Job: carry the spinning bell and propeller of a drone motor. Heights are above the motor's foot.

- Two 684 bearings (bore 4 mm, width 4 mm) sit at 2.5 to 6.5 and 12.5 to 16.5 mm. Their inner rings are 5.6 mm outside; the shields start at 5.7 mm.
- The bell must drop in and lift out by hand.
- The bell's cap has a 5 mm bore from 19 to 23 mm and must sit fast and square.
- The propeller hub, 7.5 mm thick with a 5.1 mm bore, stands on the cap. An M5 lock nut 7.1 mm high clamps it.
- Below the lower bearing come a 0.5 mm washer and an O-ring of 1 mm cord, held by an M3 x 5 button screw. The O-ring should be lightly squeezed, to preload the bearings.
- 24.5 N of thrust upward, 0.31 N·m peak torque, 21,700 rpm.
- Outdoor air and damp. 12,000 a year.

Bearing seats at 21,700 rpm need a hard, true surface that doesn't rust, so the shaft is 420 stainless steel, turned, hardened and ground.

The journal is 3.99 mm, a sliding fit in the bearings. The cap's seat is 5.03 mm, a press fit. Between them a 7.5 mm collar meets the cap's underside at 19 mm, so the propeller nut clamps hub and cap against solid metal and doesn't load the press fit.

Below the collar a 5.4 mm step rests on the upper bearing. It is smaller than the 5.6 mm inner ring, so it can't rub on the shield.

The shaft ends at 1.2 mm. The washer's lower face is at 2.0 mm, which leaves 0.8 mm for the 1 mm O-ring: a squeeze of 0.2 mm. The M3 thread in this end leaves a wall of only 0.5 mm, but its 5.4 mm² carries 24.5 N at 4.5 MPa.

The top reaches 38 mm, 0.4 mm past the lock nut.

The model, in build123d:

```python
"""Motor shaft."""

import math
from build123d import *

M3 = 3
M3_PITCH = 0.5
M5 = 5
BEARING_BORE = 4
BEARING_W = 4
UPPER_BEARING_Z = 12.5
TUBE_TOP = UPPER_BEARING_Z + BEARING_W
CAP_Z = 19
SEAT_Z = 23
SHAFT_PRESS = 0.03
SHAFT_END = 1.2
SHAFT_TOP = 38
SHAFT_TAP = 6.5
COLLAR_D, COLLAR_Z, STEP_D = 7.5, 17.3, 5.4
JOURNAL_D = BEARING_BORE - 0.01  # a sliding fit: the bell drops in by hand, and the O-ring preloads the bearings
LEAD_IN = 0.3


def outline(corners, radius=0):
    """A face in the XY plane from corners (x, y) or (x, y, radius), each rounded by a tangent arc."""
    spots = [Vector(*c[:2]) for c in corners]
    ways = [((spots[k - 1] - p).normalized(), (spots[(k + 1) % len(spots)] - p).normalized()) for k, p in enumerate(spots)]
    halves = [math.radians(a.get_angle(b)) / 2 for a, b in ways]
    legs = [(c[2] if len(c) > 2 else radius) / math.tan(h) for c, h in zip(corners, halves)]
    room = [min(1, ((p - spots[k - 1]).length - 0.05) / max(legs[k] + legs[k - 1], 1e-6)) for k, p in enumerate(spots)]
    legs = [leg * min(room[k], room[(k + 1) % len(spots)]) for k, leg in enumerate(legs)]
    edges = []
    for k, (p, (back, on), leg, half) in enumerate(zip(spots, ways, legs, halves)):
        edges.append(Edge.make_line(spots[k - 1] + ways[k - 1][1] * legs[k - 1], p + back * leg))
        if leg > 1e-6:
            crown = p + (back + on).normalized() * leg * (1 - math.sin(half)) / math.cos(half)
            edges.append(Edge.make_three_point_arc(p + back * leg, crown, p + on * leg))
    face = Face(Wire(edges))
    return face if face.normal_at().Z > 0 else -face


def tapped_hole(plane, size, pitch, thread, drilled, point=140):
    """The room of a blind tapped hole that goes in along the plane's z: the thread at its major diameter, then the drill's end."""
    core = (size - pitch) / 2
    tip = drilled + core / math.tan(math.radians(point / 2))
    section = outline([(0, 0), (size / 2, 0), (size / 2, thread), (core, thread), (core, drilled), (0, tip)])
    return Solid.revolve(Plane(plane.origin, x_dir=plane.x_dir, z_dir=-plane.y_dir) * section, 360, Axis(plane.origin, plane.z_dir))


def turned(profile):
    return Plane.XZ * outline(profile)


JOURNAL_R = JOURNAL_D / 2
SHAFT_SEAT_R = (M5 + SHAFT_PRESS) / 2
SHAFT_PROFILE = [(0, SHAFT_END), (JOURNAL_R - 0.15, SHAFT_END), (JOURNAL_R, SHAFT_END + LEAD_IN), (JOURNAL_R, TUBE_TOP), (STEP_D / 2, TUBE_TOP), (STEP_D / 2, COLLAR_Z),
                 (COLLAR_D / 2, COLLAR_Z), (COLLAR_D / 2, CAP_Z), (SHAFT_SEAT_R, CAP_Z), (SHAFT_SEAT_R, SEAT_Z), (M5 / 2, SEAT_Z + LEAD_IN), (M5 / 2, SHAFT_TOP - 0.6),
                 (M5 / 2 - 0.6, SHAFT_TOP), (0, SHAFT_TOP)]

with BuildPart() as shaft:
    revolve(turned(SHAFT_PROFILE), Axis.Z)
    add(tapped_hole(Plane.XY.offset(SHAFT_END), M3, M3_PITCH, SHAFT_TAP, SHAFT_TAP + 3 * M3_PITCH), mode=Mode.SUBTRACT)

result = shaft.part
```
